Two vertical steel rods, 16 mm in diameter, tie a row of screwdriver nozzles to the head above it. A coil spring round each rod pushes the nozzles down as the head descends. Design what the spring's lower end stands on.

- Spring: 24 mm outside, 2.2 mm wire, loosely round the rod.
- Force: 8 N at rest and 74 N at full stroke, at every cycle.
- The rod is plain here, with no shoulder or thread, and the fitter must be able to choose the height.
- Nothing may stick out sideways.
- Indoor use with wood dust; 80 a year.

With a plain rod and a height to be chosen, a collar with a set screw is the simplest seat.

Its outside is 28 mm. After a 1 mm chamfer the end face still measures 26 mm, so the 24 mm spring stands on flat metal when it is centred. It can shift by (19.6 - 16) / 2 = 1.8 mm on the rod, which takes its outside 0.8 mm past the flat, but the middle of its wire stays on it, at most 10.9 + 1.8 = 12.7 mm from the axis against 13 mm. The bore is 16.03 mm, an easy slide on the rod, with a 0.5 mm lead-in.

The wall is (28 - 16) / 2 = 6 mm thick on the screw's axis, but 2.5 mm beside it the round outside has fallen back by 14 - √(14² - 2.5²) = 0.2 mm, and the rim of an M6 x 6 set screw would stand out by as much. An M6 x 5 ends 1 mm deeper and sits in the wall without standing out. The screw enters halfway up the 20 mm height and only has to hold 74 N.

The ring is turned from bar in free-cutting steel, cross-drilled and tapped, then zinc-plated against rust.

The part in FreeCAD (millimetres):

```python
"""Spring seat."""

import FreeCAD as App
import Part
from FreeCAD import Vector

RIGHT = Vector(1, 0, 0)
LEAD = 0.5  # lead-in of the bore
ROD = 16
SEAT_D = 28
SEAT_H = 20

seat = Part.makeCylinder(SEAT_D / 2, SEAT_H)
seat = seat.makeChamfer(1, [e for e in seat.Edges if isinstance(e.Curve, Part.Circle)])

bore_r = (ROD + 0.03) / 2
seat = seat.cut(Part.makeCylinder(bore_r, SEAT_H))
seat = seat.cut(Part.makeCone(bore_r, bore_r + LEAD, LEAD, Vector(0, 0, SEAT_H - LEAD)))

# Cross hole through one wall, running 1 mm past the outside
seat = seat.cut(Part.makeCylinder(6 / 2, SEAT_D / 2 + 1, Vector(0, 0, SEAT_H / 2), RIGHT))

result = seat.removeSplitter()
Part.show(result)
```
